- Drives and brakes a 33 kg indoor robot quietly on hard floors and short carpet, up to 0.8 m/s.
- Datum: the rim's inner edge, on the axle line.
- Rim: plastic, 52 wide, radius 84.45 at the inner edge and 84.0 at the outer. The tyre is glued to it.
- The axle runs 102.5 above the floor.
- Wheel well: an upright wall 5.5 inboard of the datum, and an arch of radius 109.6. The wheel is sprung, and can rise 5.8 and drop 11.7.
- Load: 60 N in normal running, 165 N at worst. The motor's peak is 10 N m.
- The money for tooling allows one simple two-part mould.
- 80 a year.

Natural rubber grips dry floors and runs quietly. It is compression-moulded in two halves that part at the middle of the tread and open along the axle.

That mould decides the tread. Its 40 grooves, 1.6 wide and 2 deep at the middle, run straight across, so each half draws off them without a slide. The crown falls from the middle to each shoulder, which gives the mould its draft.

Over the rounded crown the radius is 101.6, and the wheel's spring takes up the last 0.9 to the floor. That leaves 8 mm to the arch, and about 2 at full rise. The section is solid, about 17.5 mm thick at the crown, so there is no pressure to lose.

The bore is a plain 84 mm radius, and the rim's taper stretches it by up to 0.45 toward the inside. That is 0.5% at most, too little to rely on for the 119 N that the motor's peak puts on the bore, so glue holds the tyre to the rim. At 54 wide the tyre covers the rim and hangs 2 over its inner edge, still 3.5 clear of the wall.

The model, in build123d:

```python
"""Tyre. The origin is on the axle line at the middle of the width, 25 outboard of the rim's inner edge; Z points outboard."""

from build123d import *

ADD = Mode.ADD
CUT = Mode.SUBTRACT
WHEEL_D, WHEEL_W, OVER_TYRES = 205, 55, 486


def turn(profile, mode=ADD, plane=Plane.XZ):
    """Revolves (radius, height) corners about the plane's second axis; a third number rounds that corner."""
    revolve(outline(profile, plane), Axis(plane.origin, plane.y_dir), mode=mode)


def outline(points, plane=Plane.XY):
    with BuildSketch() as sketch:
        with BuildLine():
            Polyline(*[p[:2] for p in points], close=True)
        make_face()
        for p in points:
            if len(p) > 2:
                fillet(sketch.vertices().sort_by_distance((p[0], p[1], 0))[0], p[2])
    return plane * sketch.sketch.face()


RIM_R = 84
TYRE_X = (OVER_TYRES / 2 - WHEEL_W, OVER_TYRES / 2 - 1)
TREADS = 40

r, half = WHEEL_D / 2, (TYRE_X[1] - TYRE_X[0]) / 2
with BuildPart() as part:
    turn([(RIM_R, -half + 3), (RIM_R + 3, -half), (r - 3, -half, 11), (r, 0, 150), (r - 3, half, 11), (RIM_R + 3, half), (RIM_R, half - 1)])
    with PolarLocations(r + 1, TREADS, 180 / TREADS):
        Box(8, 1.6, WHEEL_W + 2, mode=CUT)

result = part.part
```
